In a robot joint's safety brake, a hardened steel star is squeezed between two of these and slips against them when a pin catches it. They must turn with the motor shaft, which is 29.9 mm across with two flats 28.4 mm apart. The star's hub is 37 mm outside, 30.1 inside, and a spring of 30.6 × 37 mm presses the stack with 180 N. The pair takes up to 2.1 N m in a slip, starting at 3,030 rpm. It runs dry, because grease would change the setting. At two to a brake and three brakes to an arm, 24,000 are used a year.

Dry slip on hard steel asks for a softer partner that doesn't seize, so I choose phosphor bronze. Hard strip, 1 mm thick, can be blanked in one stroke and tumbled to remove burrs, which suits 24,000 a year.

The outside is 37 mm, like the star's hub, so the whole friction face is used. The pressure is 180 / 364 = 0.5 MPa.

The bore is 30.1 mm with two flats 28.55 apart. That leaves 0.15 mm across the shaft's flats, so the washer slides freely under the spring but can't spin. Each washer carries half of 2.1 N m, about 110 N at the end of each flat. Because it's keyed, all slip happens against the star, and the spring never rubs.

CAD program (OpenSCAD, mm):

```openscad
// Large brake washer.

$fn = 96;

BRAKE_WASHER_T = 1;  // a bronze washer on each side of the star, keyed on two flats
SHAFT_FLAT = 0.8;  // depth of each flat
STAR_D = 30;
STAR_HUB_R = 18.5;

eps = 0.01;

module bore() {
    intersection() {
        circle(STAR_D / 2 + 0.05);
        square([STAR_D - 2 * SHAFT_FLAT + 0.15, 2 * STAR_D], center = true);
    }
}

difference() {
    cylinder(r = STAR_HUB_R, h = BRAKE_WASHER_T);
    translate([0, 0, -eps])
        linear_extrude(BRAKE_WASHER_T + 2 * eps)
            bore();
}
```
